A robot vacuum cleaner finds its dock by a 38 kHz infrared receiver at each shoulder, and this part houses one receiver and lets its signal in. It stands on a seat 14.6 mm across, with a 9 mm hole through the 2.5 mm cover. The seat has a step: heights count from its higher part, about a third of it, toward the robot's middle; the rest lies 0.4 mm lower. The receiver starts at −2.5 mm with a 5.9 mm base 2.8 mm high, is 5.4 mm across up to 11 mm, and narrows to 4.2 mm at its tip at 22.5 mm. The body beside the seat rises to 20 mm, and the robot's top is at 32 mm. A furniture edge may catch the part near its top with the robot's full push of 37 N. The robot works indoors, and 200,000 are needed a year.

The signal must pass through the wall, so the part is polycarbonate in an infrared-passing tint, which also survives knocks. It rises 24.5 mm above the seat, so its 8.8 mm cap looks over the body beside it and stays under the robot's top.

The bore follows the receiver with 0.05 to 0.3 mm of room and ends at 22.8 mm. An 8.9 mm spigot centres the post in the cover's hole, and the 14.2 mm body bears on the seat's higher part. Glue holds it, and must also fill the 0.4 mm gap under the rest of the body.

The push is worst at the spigot: 37 N × 23 mm = 850 N mm on a tube of 8.9 by 6 mm gives about 16 MPa, even without help from the body's shoulder.

The 7.2 mm neck under the cap is an undercut for a mould that opens lengthwise. The mould therefore parts along the axis, and a side core draws the bore out through the foot.

The part in FreeCAD (millimetres):

```python
"""Shoulder post."""

import math
import FreeCAD as App
import Part
from FreeCAD import Vector

WALL = 2.5  # covers


def polygon(*points):
    """Through corners (x, z) or (x, z, radius)."""
    corners = [Vector(p[0], 0, p[1]) for p in points]
    starts, ends, arcs = [], [], []
    for k, here in enumerate(corners):
        r = points[k][2] if len(points[k]) > 2 else 0
        if r == 0:
            starts.append(here)
            ends.append(here)
            arcs.append(None)
            continue
        u = (corners[k - 1] - here).normalize()
        v = (corners[(k + 1) % len(corners)] - here).normalize()
        half = u.getAngle(v) / 2
        start = here + u * (r / math.tan(half))
        end = here + v * (r / math.tan(half))
        middle = here + (u + v).normalize() * (r / math.sin(half) - r)
        starts.append(start)
        ends.append(end)
        arcs.append(Part.Arc(start, middle, end).toShape())

    edges = []
    for k, arc in enumerate(arcs):
        if arc:
            edges.append(arc)
        edges.append(Part.LineSegment(ends[k], starts[(k + 1) % len(starts)]).toShape())
    return Part.Wire(edges)


def turned(*profile):
    """A profile (radius, height) revolved about z."""
    return Part.Face(polygon(*profile)).revolve(Vector(0, 0, 0), Vector(0, 0, 1), 360)


def post_bore():
    return turned((0, -WALL - 1), (3, -WALL - 1), (3, 0.3), (2.8, 12), (2.4, 15), (2.2, 22.8), (0, 22.8))


# body, neck and cap
post = turned((0, -WALL), (4.45, -WALL), (4.45, 0), (7.1, 0), (6.7, 15.5, 3.5), (3.6, 17.5, 0.8), (3.6, 20.6, 0.5), (4.4, 21.6, 0.5), (4.4, 24.5, 1), (0, 24.5))
post = post.cut(post_bore())

result = post
Part.show(result)
```
